This shaft carries the rotor of a direct-drive motor that tilts a camera in a hand-held gimbal. z runs along it, from the face of the camera cage's clamp into the motor.

- Clamp: a 17.04 mm pilot bore, 1.5 mm deep, and two M3 screws at 5.5 mm on either side of the axis. They reach 8 mm into the shaft.
- Bearings: two 6803 (17 × 26 × 5 mm), at z = 2.5 to 7.5 and 32.4 to 37.4. Their inner rings may be touched up to 19.9 mm diameter.
- Rotor: a ring with a 26 mm bore, 18 mm long, at z = 13 to 31. It is bonded on, and needs a stop.
- Angle sensor: a ring magnet, 15 mm across, 8 mm bore and 4 mm thick, magnetised across. Its outer face is at z = 41.
- Torque 0.42 N m rated, 1.2 N m peak. Radial load about 40 N, axial up to 75 N.
- 1,000 a year.

Everything on this shaft has to run true to one axis, so it is a turned part. I use 7075 because the sections are thin: 1.5 mm is left on both sides of each M3 thread, and about 1 mm round the magnet's seat. It is also non-magnetic, so it doesn't draw off the field that the sensor reads.

The journals are 17.01 mm, a light press in the bearings. Shoulders of 19.5 mm diameter locate both inner rings without touching the outer ones.

The rotor's seat is 25.97 mm, which leaves a thin film for the adhesive. The rotor slides on from the clamp's end against a 1 mm collar at z = 31. At the peak torque the bond carries only 92 N over about 1,470 mm².

The magnet lies in a pocket 15.1 mm wide and 4 mm deep in the far end. The near end runs 1.5 mm past the clamp's face as its pilot. A 5 mm bore goes through.

The model, in build123d:

```python
"""Tilt shaft."""

import math
from functools import cache
from build123d import *

BOND = 0.1  # bonded seats over what they take
PRESS = 0.01
LEAD = 0.4  # lead-in chamfers
PITCH = {2: 0.4, 2.5: 0.45, 3: 0.5, 4: 0.7}
MAGNET_D = 15
MAGNET_T = 4
SMALL_MOTOR = dict(od=50, stack=14, ends=4, gap_d=35, bore=26, rim=1.6, z=15)
SMALL_BEARING = dict(bore=17, od=26, width=5, inner=19.9, z=(2.5, 32.4))
AXLE_PILOT = 1.5
AXLE_BORE = 5
AXLE_SCREWS = (-5.5, 5.5)
TILT_SHAFT_END = 41
CUT = Mode.SUBTRACT
Z = Vector(0, 0, 1)


def outline(corners, plane=Plane.XY):
    """A closed sketch through corners (u, v) or (u, v, radius)."""
    turns = []
    if sum(a[0] * b[1] - a[1] * b[0] for a, b in zip(corners, corners[1:] + corners[:1])) < 0:
        corners = corners[::-1]
    for before, corner, after in zip(corners[-1:] + corners[:-1], corners, corners[1:] + corners[:1]):
        at, radius = Vector(corner[:2]), corner[2] if len(corner) > 2 else 0
        if radius:
            back, on = ((Vector(p[:2]) - at).normalized() for p in (before, after))
            half = math.radians(back.get_angle(on)) / 2
            leg = radius / math.tan(half)
            turns.append((at + back * leg, at + (back + on).normalized() * (radius / math.sin(half) - radius), at + on * leg))
        else:
            turns.append((at,))
    with BuildSketch(plane) as sketch:
        with BuildLine():
            for turn, following in zip(turns, turns[1:] + turns[:1]):
                if len(turn) == 3:
                    ThreePointArc(*turn)
                if (following[0] - turn[-1]).length > 1e-6:
                    Line(turn[-1], following[0])
        make_face()
    return sketch.sketch


def turned(profile, mode=Mode.ADD):
    """A profile of (radius, z) revolved about z."""
    revolve(outline(profile, Plane.XZ), Axis.Z, mode=mode)


def holes(mouths, way, d, depth, lead=0, through=False):
    """Holes from their mouths along way, with a lead-in chamfer at each open end."""
    r = d / 2
    mouth = [(r + lead, 0), (r, lead)] if lead else [(r, 0)]
    far = [(r, depth - lead), (r + lead, depth)] if lead and through else [(r, depth)]
    with BuildPart() as cutter:
        turned([(0, 0), *mouth, *far, (0, depth)])
    with Locations(*[Plane(at, z_dir=way) for at in mouths]):
        add(cutter.part, mode=CUT)


def tapped(mouths, way, d, depth):
    """Blind threads; the tap drill goes two pitches further."""
    holes(mouths, way, d, depth)
    holes(mouths, way, round(d - PITCH[d], 2), depth + 2 * PITCH[d])


def shaft_profile(motor, bearing, start, end, bore):
    """A hollow motor shaft: journal, rotor seat with its shoulder, second journal, and a seat for the encoder's magnet."""
    journal, step, seat = (bearing["bore"] + PRESS) / 2, bearing["inner"] / 2 - 0.2, (motor["bore"] - 0.03) / 2
    first, second = bearing["z"][0] + bearing["width"], bearing["z"][1]
    rotor, shoulder, magnet = motor["z"] - 2, motor["z"] + motor["stack"] + 2, (MAGNET_D + BOND) / 2
    return [(bore / 2, start), (journal - LEAD, start), (journal, start + LEAD), (journal, first), (step, first), (step, rotor), (seat - LEAD, rotor), (seat, rotor + LEAD),
            (seat, shoulder), (seat + 1, shoulder), (seat + 1, shoulder + 1), (step, shoulder + 1), (step, second), (journal, second), (journal, end - LEAD), (journal - LEAD, end),
            (magnet, end), (magnet, end - MAGNET_T), (bore / 2, end - MAGNET_T)]


TILT_SHAFT = shaft_profile(SMALL_MOTOR, SMALL_BEARING, -AXLE_PILOT, TILT_SHAFT_END, AXLE_BORE)


@cache
def make_tilt_shaft():
    with BuildPart() as shaft:
        turned(TILT_SHAFT)
        tapped([(x, 0, -AXLE_PILOT) for x in AXLE_SCREWS], Z, 3, 9)
    return shaft.part


result = make_tilt_shaft()
```
